We need the piece that joins a stand column to the wooden table of an industrial sewing machine. There are two columns in each machine, so 600 pieces a year.

The column is a C-section of 2 mm steel, 48 mm wide and 314 mm deep, with its top end cut square. Take the middle of that end as the datum. The table is plywood, 40 mm thick, and lies flat on your piece. It must be possible to take the table off from below with a hand driver.

The heavier-loaded column carries about 1,000 N, plus sideways pushes when the machine is rolled. The stand's earth wire ends here in an M4 ring terminal, which must be reached from below. Indoor use, dry and dusty. The stand is coated after welding.

The column's end is a thin steel edge, so the piece has to spread its load over the wood and offer places for screws. A flat mild steel plate does both. It is laser-cut, welded to the column and coated with the stand.

It measures 110 x 460 x 5 mm. That is 31 mm more than the column on each side and 73 mm at each end. 1,000 N on 110 x 460 mm presses the wood with only 0.02 MPa.

Six holes for 5 mm wood screws lie in two rows, 42 mm from the middle. This puts them 18 mm outside the column's faces, so a driver goes straight up beside it. They are countersunk from below, and the heads take 2.9 mm of the 5 mm.

An M4 thread for the earth wire sits in one row, between two screws. In 5 mm it has seven turns. Paint would clog it and insulate the terminal, which could leave the stand without an earth. So before coating, the thread is plugged and a 12 mm circle round it masked on the underside. Thread and circle stay bare steel, which will do in a dry room. The corners are rounded to 10 mm.

The part in CadQuery (millimetres):

```python
"""Top plate."""

import cadquery as cq

CLEAR = {5: 5.5}
SINK_HEAD = 2.24  # ISO 10642: head diameter over thread diameter
TOP_PLATE = (110, 460, 5)
TOP_PLATE_HOLES, STAND_EARTH = [(x, y) for x in (-42, 42) for y in (-190, 0, 190)], (-42, 120)

w, length, t = TOP_PLATE
plate = (
    cq.Workplane("XY")
    .box(w, length, t, centered=(True, True, False))
    .edges("|Z")
    .fillet(10)
    .faces("<Z")
    .workplane(origin=(0, 0, 0))
    .pushPoints(TOP_PLATE_HOLES)
    .cskHole(CLEAR[5], SINK_HEAD * 5, 90)
    .faces(">Z")
    .workplane(origin=(0, 0, 0))
    .pushPoints([STAND_EARTH])
    .hole(4)  # for the earth wire: plugged, and a 12 mm circle round it masked on the underside, before coating
)

result = plate
```
